Upper body half of a round floor-cleaning robot, indoors, 60,000 a year. Datum: robot centre on the floor; y rearward, z up; mm.
- Lower shell: seam at z 50, radius 170.5 behind, 163.5 in front. Eight 2.9 screws from below at (±67.8, -134.1), (±77, -52.4), (±162.5, 13.3), (±108, 108.3); seats at z 23.5, 38.2, 26.2, 22.2.
- Cover and lid lie on z 80. Cover pegs: 4 across at (±110, -60), (0, -140).
- Lid hinge: y 17.5, z 77.8; 4 wide knuckles at x ±30, ±64.
- Lift-out bin: x -88 to 42, y 32 to 113; latches at both sides.
- Lift-out tank: x ±84, y 117.5 to radius 158.
- Scanner: 62 head at (0, -30); screws at (±21.5, -67) and (±21.5, 7), z 68.
- Scanner guard's legs: 5 across at (±26, -56), (±26, -4); it also rocks back about the front pair.
- Buttons (±13, -112); 28 speaker (-74, -8).
- Lid magnets: 6 across, 2 thick, at (±97, 124), each under its mate in the lid.
- Wheel hoods of the lower shell: x ±108.5 to ±134, y -26 to 43.5, up to z 73.5.
- Bumper switches: in notches of the lower shell's wall, 40 degrees to each side of the nose; tops at z 39.8.
- Exhaust leaves at the left rear; the fan's nozzle ends at x 127, y 80 to 102, z 48 to 67.

One part has to place the lid, scanner, bin and tank relative to each other, so I mould it in PC-ABS with the deck as the cavity side and everything else drawn along z. The deck is 3.5 mm thick.

The screw seats lie far below the deck, so eight columns reach down to them, 7 mm across at the tip. I core them from above, which avoids thick plastic and sink marks, and leave thicker ends for the threads. Collars 3 mm thick guide bin and tank with about 0.75 mm of clearance, and pockets beside the bin make room for its latches.

The cover's pegs sit in slots. The two side slots place it fore and aft, and the front one across, so different shrinkage of the two mouldings can't jam it. The rear guard legs get slots too, so that the guard can rock. A walled corner leads the exhaust to slots open at the seam, which need no slides. A 30 mm wide notch at the rear lets fingers under the lid.

CAD program (CadQuery, mm):

```python
"""Upper shell."""

import math
import cadquery as cq

SIDES = (1, -1)
LEAN = math.tan(math.radians(0.6))  # draft of moulded walls
PILOT = 0.8  # pilot hole of a thread-forming screw, as a share of its diameter
GAP = 0.3  # seam round a cover
BUMPER_R, REAR_R, FRONT_R = 175, 170.5, 163.5
SEAM = 50
DECK = 80
TOP = 83.5
HEIGHT = 103
WALL, RIB, PLATE = 3.5, 2.5, 2
CEILING = DECK - WALL
LEDGE = 21.3
WAIST_X, WAIST_Y = 159, 7.5  # notch between bumper and rear shell
SHELL_SCREWS = [(67.8, -134.1, LEDGE), (77, -52.4, 36), (162.5, 13.3, 24), (108, 108.3, 20)]  # x, y, height of the screw head's seat; the column ends WELL_ROOF above it
WELL_ROOF = 2.2
COLUMN_D = 7
WAIST_POCKET = [(159.5, 5.5, 1), (166.6, 9.5, 1), (166, 16.5, 1), (159.5, 16.5, 1)]  # cores out the corner round a column
VENT_ANGLES, VENT_W, VENT_Z = [106.8 + 1.7 * k for k in range(14)], 2.8, (42, 64)  # from the nose
HOOD = (108.5, 134, -26, 43.5)
BUMP_ANGLE = 40
BUMP_R = 162.2
BUMP_Z = 34
LASER = (0, -30)
LASER_HEAD_D = 62
LASER_Z = 64
LASER_SCREWS = [(LASER[0] + x, LASER[1] + y) for x in (-21.5, 21.5) for y in (-37, 37)]
LEG_D = 5
CAP_LEGS = [(LASER[0] + x, LASER[1] + y) for x, y in ((26, 26), (26, -26), (-26, -26), (-26, 26))]
CAP_SLOT = 0.6
LID_R = 167
LID_Y = 29
HINGE = (17.5, 77.8)
TONGUE_X, KNUCKLE_W, KNUCKLE_END, KNUCKLE_PEG = (28, 66), 4, LID_Y + 14, (4, 4)  # each tongue has a knuckle and a peg at either side
KNUCKLES = [(side * (x - way * KNUCKLE_W / 2), side * way) for side in SIDES for x, way in zip(TONGUE_X, (-1, 1))]  # middle, and the way that its peg points
LID_MAGNET, LID_MAGNET_SIZE = (97, 124), (6, 2)  # two pairs, 4 N each, hold lid, full bin and full tank when the robot lies on its back
FINGER_NOTCH, FINGER_DEPTH = (-15, 15, LID_R - 5.2, BUMPER_R), 7
COVER_PEGS = [(-110, -60), (110, -60), (0, -140)]
COVER_SLOT, COVER_SLOT_HEADINGS = (5.4, 4.2), (0, 0, 90)  # the side pegs place the cover fore and aft, and the front peg across, however the two mouldings shrink
BUTTONS = [(-13, -112), (13, -112)]
BUTTON_D = 14
SPEAKER, SPEAKER_D = (-74, -8), 28
BIN = (-88, 42, 32, 113)
BIN_LATCHES = [(BIN[1], 45, 0), (BIN[1], 100, 0), (BIN[0], 72.5, 180)]  # x, y, heading; two on one side and one on the other key lid and bin
BIN_LATCH_Z = 58
FAN_Z = 48
FAN_H = 19
FAN_NOZZLE_Y = (80, 102)
EXHAUST_X, EXHAUST_Y = (124, 127), (HOOD[3] - 3, HOOD[3], 114)  # walls in both shells shut off the corner between nozzle and vents
TANK_HALF = 84
TANK_Y = 117.5
TANK_R = 158
SWITCH = (12.8, 6.5, 5.8)


def polar(radius, angle, centre=(0, 0)):
    return centre[0] + radius * math.cos(math.radians(angle)), centre[1] + radius * math.sin(math.radians(angle))


def box(x0, x1, y0, y1, radius=0):
    return [(x0, y0, radius), (x1, y0, radius), (x1, y1, radius), (x0, y1, radius)]


def centred(x, y, length, width, radius=0):
    return box(x - length / 2, x + length / 2, y - width / 2, y + width / 2, radius)


def sided(side, corners):
    return [(side * c[0], *c[1:]) for c in corners]


def pairs(places):
    return [(side * p[0], *p[1:]) for p in places for side in SIDES]


def whole(half):
    return half + sided(-1, half)[::-1]


def bow(radius, start, end, blend=0, lead=2):
    """Corners of an arc about the origin, anticlockwise; its last degrees are straight, to leave room for blends."""
    count = math.ceil((end - start) / 90)
    step, tip = (end - start - 2 * lead) / count, radius / math.cos(math.radians(lead))
    middle = [(*polar(radius / math.cos(math.radians(step / 2)), start + lead + (k + 0.5) * step), radius) for k in range(count)]
    return [(*polar(tip, start), blend), *middle, (*polar(tip, end), blend)]


def contour(corners, z=0, grow=0):
    """The closed wire through the corners at height z, moved outward by grow."""
    points = [cq.Vector(c[0], c[1], z) for c in corners]
    hand = math.copysign(1, sum(a.cross(b).z for a, b in zip(points, points[1:] + points[:1])))
    bends = []
    for k, (point, corner) in enumerate(zip(points, corners)):
        into, out = (point - points[k - 1]).normalized(), (points[(k + 1) % len(points)] - point).normalized()
        turn = math.atan2(into.cross(out).z, into.dot(out))
        point = point + (into + out).normalized().cross(cq.Vector(0, 0, hand)) * (grow / math.cos(turn / 2))
        radius = max(corner[2] + grow * hand * math.copysign(1, turn), 0.2) if len(corner) > 2 and corner[2] else 0
        reach = radius * math.tan(abs(turn) / 2)
        bends.append((point - into * reach, point + (out - into).normalized() * (radius * (1 / math.cos(turn / 2) - 1)), point + out * reach))
    edges = []
    for (start, middle, end), following in zip(bends, bends[1:] + bends[:1]):
        if (end - start).Length > 1e-6:
            edges.append(cq.Edge.makeThreePointArc(start, middle, end))
        if (following[0] - end).Length > 1e-6:
            edges.append(cq.Edge.makeLine(end, following[0]))
    return cq.Wire.assembleEdges(edges)


def slab(corners, z0, z1, grow=0):
    return cq.Workplane("XY").add(contour(corners, z0, grow)).toPending().extrude(z1 - z0)


def flat(face):
    """A plane face through the four corners of a wall."""
    a, b, c, d = sorted((vertex.Center() for vertex in face.Vertices()), key=lambda p: p.z)
    points = [a, b, d, c] if (b - a).dot(d - c) > 0 else [a, b, c, d]
    return cq.Face.makeFromWires(cq.Wire.makePolygon(points, close=True))


def prism(corners, z0, z1, grow=0, lean=LEAN):
    drafted = cq.Solid.makeLoft([contour(corners, z0, grow), contour(corners, z1, grow - lean * abs(z1 - z0))], True)
    faces = [flat(face) if face.geomType() == "BSPLINE" else face for face in drafted.Faces()]
    return cq.Workplane(obj=cq.Solid.makeSolid(cq.Shell.makeShell(faces)))


def rod(x, y, d, z0, z1):
    return cq.Workplane("XY", origin=(x, y, min(z0, z1))).circle(d / 2).extrude(abs(z1 - z0))


def post(x, y, d, z0, z1, lean=LEAN):
    height = abs(z1 - z0)
    return cq.Workplane(obj=cq.Solid.makeCone(d / 2, d / 2 - lean * height, height, cq.Vector(x, y, z0), cq.Vector(0, 0, z1 - z0)))


def pilot(x, y, screw, z0, z1):
    """The hole for a thread-forming screw, with a lead-in at z0; it has its size at the middle of the thread."""
    r, depth = round(PILOT * screw, 1) / 2 + 4 * LEAN, abs(z1 - z0)
    return turned_about(x, y, z0, math.copysign(1, z1 - z0), [(r + 0.3, 0), (r, 0.3), (r - LEAN * (depth - 0.3), depth)])


def turned_about(x, y, z, way, profile):
    """A round feature from its (radius, depth) corners; it starts at z and runs up or down."""
    points = [(0, z), *[(r, z + way * depth) for r, depth in profile], (0, z + way * profile[-1][1])]
    return cq.Workplane("XZ", origin=(x, y, 0)).polyline(points).close().revolve(360, (0, 0, 0), (0, 1, 0))


def bearing_on(angle, solid):
    """A feature drawn at the nose, swung round to the left by this angle."""
    return solid.rotate((0, 0, 0), (0, 0, 1), angle)


def together(*features):
    """Several features on one stack, to join or cut at once."""
    return cq.Workplane("XY").newObject([feature.val() for feature in features])


def at_bin_latches(solid):
    """A feature drawn outside a wall at x = 0, at each latch of the bin."""
    return [solid.rotate((0, 0, 0), (0, 0, 1), heading).translate((x, y, 0)) for x, y, heading in BIN_LATCHES]


def nozzle_window(z0, z1):
    return prism(box(EXHAUST_X[0] - 2, EXHAUST_X[1] + 2, *FAN_NOZZLE_Y), z0, z1, 0.4)


def drum(z0, z1, inset=0, lean=LEAN, nose=RIB):
    """The body's side: a smaller arc behind the bumper, a notch each side, and the rear arc."""
    waist = whole([(190, 200), (190, WAIST_Y + 11.2), (WAIST_X, 1, 3.5), (WAIST_X, -8), (190, -160), (190, -200)])
    front = slab(box(-200, 200, -200, -12), -1, HEIGHT).cut(post(0, 0, 2 * (FRONT_R - inset * nose / WALL), z0, z1, lean))
    return post(0, 0, 2 * (REAR_R - inset), z0, z1, lean).intersect(prism(waist, z0, z1, -inset, lean)).cut(front)


def tank_outline():
    corner = math.degrees(math.acos(TANK_HALF / TANK_R))
    return [(-TANK_HALF, TANK_Y, 4), (TANK_HALF, TANK_Y, 4), *bow(TANK_R, corner, 180 - corner, 4)]


def vents(z0, z1):
    return [bearing_on(a, prism(centred(0, -REAR_R, VENT_W, 10), z0, z1)) for a in VENT_ANGLES]


edge = REAR_R - LEAN * (TOP - SEAM)
rim = (
    cq.Workplane("XZ")
    .polyline([(edge - 1.5, TOP), (edge + 1, TOP - 2.5), (edge + 1, TOP + 1), (edge - 1.5, TOP + 1)])
    .close()
    .revolve(360, (0, 0, 0), (0, 1, 0))
)
shell = (
    drum(SEAM, TOP)
    .cut(rim)
    .cut(together(rod(0, 0, 2 * (LID_R + GAP), DECK, TOP + 1), slab(box(-200, 200, -200, WAIST_Y + 2), DECK, TOP + 1)))
    .cut(drum(SEAM - 1, CEILING, WALL, nose=WALL))
)

# collars that guide bin and tank
shell = shell.union(together(
    prism(box(*BIN, 3), CEILING + 1, SEAM + GAP, 3.8),
    prism(tank_outline(), CEILING + 1, SEAM + GAP, 3.9),
))
shell = shell.union(together(
    *at_bin_latches(prism(box(2, 5.7, -9.4, 9.4), CEILING + 1, BIN_LATCH_Z - 3.2)),
    prism(box(-17.5, 17.5, FINGER_NOTCH[2] - 1.3, REAR_R - 2), CEILING + 1, DECK - FINGER_DEPTH - RIB),
))
shell = shell.cut(together(
    *at_bin_latches(prism(box(0, 3.5, -7, 7), DECK + 1, BIN_LATCH_Z - 1)),
    prism(box(*FINGER_NOTCH, 2), TOP + 1, DECK - FINGER_DEPTH),
))

(x0, x1), (y0, y1, y2), jog = EXHAUST_X, EXHAUST_Y, HOOD[1] + GAP  # the exhaust's wall steps round the wheel hood
exhaust = [(x0, y1), (jog, y1), (jog, y0), (REAR_R, y0), (REAR_R, y1), (jog + 3, y1), (jog + 3, y1 + 3), (x1, y1 + 3), (x1, y2), (x0, y2)]
shell = shell.union(
    prism(exhaust, CEILING + 1, SEAM)
    .intersect(rod(0, 0, 2 * REAR_R - WALL, 0, TOP))
    .cut(nozzle_window(SEAM - 1, FAN_Z + FAN_H + GAP))
)

shell = shell.union(together(
    *[post(x, y, COLUMN_D, z + WELL_ROOF, CEILING + 1, -LEAN) for x, y, z in pairs(SHELL_SCREWS)],
    *[prism(sided(side, WAIST_POCKET), CEILING + 1, SEAM, PLATE) for side in SIDES],
    *[post(x, y, 6.2, CEILING + 1, LASER_Z + 4) for x, y in LASER_SCREWS],
    post(*SPEAKER, SPEAKER_D + 3.6, CEILING + 1, CEILING - 3),
    *[rod(x, y, BUTTON_D + 8, CEILING + 1, CEILING - 1.5) for x, y in BUTTONS],
    *[post(x, y, 8, CEILING, CEILING - 6) for x, y in BUTTONS],
    *[slab(centred(x + way * 4.5, HINGE[0], 8.5, 8), CEILING + 1, HINGE[1] - 4) for x, way in KNUCKLES],
))

# tongues close the notches over the bumper's switches
shell = shell.union(together(
    *[bearing_on(side * BUMP_ANGLE, prism(centred(0, -BUMP_R, SWITCH[0], 2), SEAM + 1, BUMP_Z + SWITCH[2] + 0.1)) for side in SIDES]
))

shell = shell.cut(together(
    prism(box(*BIN, 3), DECK + 1, SEAM, 0.8),
    prism(tank_outline(), DECK + 1, SEAM, 0.8),
    rod(*LASER, LASER_HEAD_D + 2, CEILING - 1, TOP),
    *[rod(x, y, LEG_D + 0.4, CEILING - 1, TOP) for x, y in CAP_LEGS[1:3]],
    *[
        prism(centred(0, 0, *COVER_SLOT, 2), TOP, CEILING - 1, LEAN * (TOP - CEILING)).rotate((0, 0, 0), (0, 0, 1), heading).translate((*peg, 0))
        for peg, heading in zip(COVER_PEGS, COVER_SLOT_HEADINGS)
    ],
    *[prism(centred(x, y + CAP_SLOT / 2, LEG_D + 0.5, LEG_D + 0.5 + CAP_SLOT, LEG_D / 2), DECK + 1, CEILING - 1) for x, y in CAP_LEGS[::3]],
    *[rod(x, y, LID_MAGNET_SIZE[0] + 0.1, DECK - LID_MAGNET_SIZE[1] - 0.1, TOP) for x, y in pairs([LID_MAGNET])],
    rod(*SPEAKER, SPEAKER_D + 0.2, CEILING - 4, CEILING),
    rod(*SPEAKER, SPEAKER_D - 4, CEILING - 1, TOP),
    *[rod(x, y, BUTTON_D + 4, CEILING + 0.5, TOP) for x, y in BUTTONS],
    *[post(x, y, 4.4, CEILING + 1, CEILING - 7) for x, y in BUTTONS],
    *[prism(box(x - KNUCKLE_W / 2, x + KNUCKLE_W / 2, HINGE[0] - (TOP - HINGE[1]), LID_Y), TOP, 70, 0.5) for x, _ in KNUCKLES],
    *[slab(box(x - KNUCKLE_W / 2, x + KNUCKLE_W / 2, HINGE[0], KNUCKLE_END), DECK - 1.6, TOP, 0.4) for x, _ in KNUCKLES],
    *[prism(sided(side, box(*TONGUE_X, HINGE[0] - (TOP - HINGE[1]), HINGE[0])), TOP, 70, 0.5) for side in SIDES],
    *[prism(centred(x + way * 4, HINGE[0], KNUCKLE_PEG[1] + 1, KNUCKLE_PEG[0] + 0.4), TOP, HINGE[1] - KNUCKLE_PEG[0] / 2 - 0.05) for x, way in KNUCKLES],
    *vents(SEAM - 1, VENT_Z[1]),
))
shell = shell.cut(together(
    *[post(x, y, 5, DECK + 0.1, z + 13) for x, y, z in pairs(SHELL_SCREWS)],
    *[prism(sided(side, WAIST_POCKET), DECK + 0.1, SEAM + WALL) for side in SIDES],
))
shell = shell.cut(together(
    *[pilot(x, y, 2.9, z + WELL_ROOF, z + 14) for x, y, z in pairs(SHELL_SCREWS)],
    *[pilot(x, y, 2.6, LASER_Z + 4, CEILING + 0.5) for x, y in LASER_SCREWS],
))

result = shell
```
